Please design the pointer that shows a fitter when our robot's turret stands at zero. It sits on a fixed flat ring round the turret and points inward at a drilled mark.

Measure from the turret's axis and the ring's top face. The turret is a cylinder of radius 207 mm whose lower edge is 2 mm above the ring. The mark is Ø2.5, centred 8 mm above the ring. The ring has two M6 threads on the same radial line, at radii 230 and 243 mm, and reaches out to 265. The M6 screws have heads 3.3 mm high.

A cast stop on the turret sweeps round 13 mm above the ring, so everything must pass under it with at least 3 mm to spare. There is no working load, only dust, coolant and the odd boot. 400 a year.

The pointer has to end close to the mark without touching the turret, and stay low. A flat plate does both. It is laser-cut from 6 mm S235, tumbled and zinc-plated against coolant.

The thickness comes from the mark. At 6 mm the top face lies 2 mm below the mark's centre, so the eye carries the point across easily. A 2 mm plate would end level with the turret's lower edge, 6 mm under the mark. With the screw heads the stack is 9.3 mm high, which leaves 3.7 mm under the sweeping stop.

The body is 22 mm wide and runs to a point of about 80°, rounded to 1 mm so that it doesn't cut hands. The tip ends at a radius of 211.5 mm, 4.5 mm off the turret. Two Ø6.6 holes, 13 mm apart, stop the plate from swivelling when it is kicked.

The model, in CadQuery:

```python
"""Zero pointer. z = 0 is the ring's top face; x runs outward along the radial line, and x = 0 lies 234 mm from the turret's axis."""

import cadquery as cq

CLEAR = {3: 3.4, 4: 4.5, 5: 5.5, 6: 6.6, 8: 9, 10: 11, 12: 13.5, 16: 17.5}  # ISO 273, medium
POINTER = (36, 22, 6)

POINTER_POINTS = [(-4, 0), (9, 0)]

long, wide = POINTER[0] / 2, POINTER[1] / 2

result = (
    cq.Workplane("XY")
    .polyline([(long, -wide), (long, wide), (8 - long, wide), (-long - 5, 0), (8 - long, -wide)])
    .close()
    .extrude(POINTER[2])
    .edges("|Z and (not <X)")
    .fillet(2)
    .edges("<X")
    .fillet(1)
    .faces(">Z")
    .workplane(origin=(0, 0, 0))
    .pushPoints(POINTER_POINTS)
    .hole(CLEAR[6])
)
```
